The floor of a walking robot's torso joins the upper body to two upright keels below. 200 are needed a year.

Datum: the robot's mid-plane (x = 0) and the shoulder axis seen from above (y = 0, front negative).
- Keels: 10 mm thick, centred on x = ±22.5, running from y = −76 to 77. Each has M5 threads, 12 deep, at y = −64, −5 and 62.
- Side plates: 8 mm thick, centred on x = ±116, from y = −52 to 52. They stand on top, with M4 threads 10 deep in their lower edges at y = ±14 and ±42. Their height is cut to suit.
- A hip drive, 105 mm across, lies aslant under each side plate. Its highest point is at (±119, 42), 1.7 mm below the keels' upper edges.
- A motion sensor stands on top at (0, 20), with two M3 screws at x = ±18.
- Leads of 5 mm with plugs pass down at (±44, −53), and one of 3.2 mm at (6, −30).
- Load: 500 N down on each side plate when a foot lands.
- Indoors, 0 to 40 °C.

The load enters at the side plates and leaves at the keels, about 94 mm further in, so this part is a plate in bending. I mill it from 6061, 8 mm thick, and anodise it.

Three windows with 10 mm corners let the leads and their plugs through and take out weight. The two outer ones are 44 × 60 mm. Beside them 96 mm of plate is left, and 500 N × 74 mm over 1,024 mm³ gives 36 MPa, which is low for 6061.

The side plates' M4 screws come from below. Their heads are 4 mm high and would hit the hip drives, so they are sunk 4.5 mm and leave 3.5 mm of plate under them, so a 12 mm screw reaches 8.5 mm into the edge. The M5 screws to the keels pass through plain holes from above. The sensor's two holes are tapped through. The plate stands 1.5 mm proud of the side plates. Two set-ups finish it, one from each face.

The part in CadQuery (millimetres):

```python
"""Deck."""

import cadquery as cq

CLEAR = {2: 2.4, 2.5: 2.9, 3: 3.4, 4: 4.5, 5: 5.5, 6: 6.6, 8: 9}
COUNTERBORE = {2: 4.4, 2.5: 5.2, 3: 6.5, 4: 8, 5: 9.5, 6: 11}


def both(points):
    """Points and their mirror images, in the order of a closed outline."""
    return [*points, *((-x, y) for x, y in reversed(points) if x)]


SIDE_PLATE = (112, 120)
DECK = (982, 990)
THICKNESS = DECK[1] - DECK[0]
FRAME_Y = 52
KEEL_X = 22.5
KEEL_TOP_SCREWS = [(KEEL_X, y) for y in (-64, -5, 62)]
EDGE_SCREWS = [(sum(SIDE_PLATE) / 2, y) for y in (-42, -14, 14, 42)]
IMU_AT = (0, 20)

deck = (
    cq.Workplane("XY", origin=(0, 0, DECK[0]))
    .polyline(both([(80, -76), (SIDE_PLATE[1] + 1.5, -FRAME_Y), (SIDE_PLATE[1] + 1.5, FRAME_Y), (90, 80)]))
    .close()
    .extrude(THICKNESS)
)
deck = deck.edges("|Z").edges("<Y").fillet(20)
deck = deck.edges("|Z").edges(">Y").fillet(10)

for x0, x1, y0, y1 in (-76, -32, -66, -6), (-12, 12, -52, -14), (32, 76, -66, -6):
    window = (
        cq.Workplane("XY", origin=((x0 + x1) / 2, (y0 + y1) / 2, DECK[0]))
        .rect(x1 - x0, y1 - y0)
        .extrude(THICKNESS)
        .edges("|Z")
        .fillet(10)
    )
    deck = deck.cut(window)

deck = deck.faces(">Z").workplane(origin=(0, 0, 0)).pushPoints(both(KEEL_TOP_SCREWS)).hole(CLEAR[5])

# The edge screws enter from below
deck = (
    deck.faces("<Z")
    .workplane(origin=(0, 0, 0))
    .pushPoints(both(EDGE_SCREWS))
    .cboreHole(CLEAR[4], COUNTERBORE[4], THICKNESS - 3.5)
)

deck = deck.faces(">Z").workplane(origin=(*IMU_AT, 0)).rarray(36, 1, 2, 1).hole(3)

result = deck
```
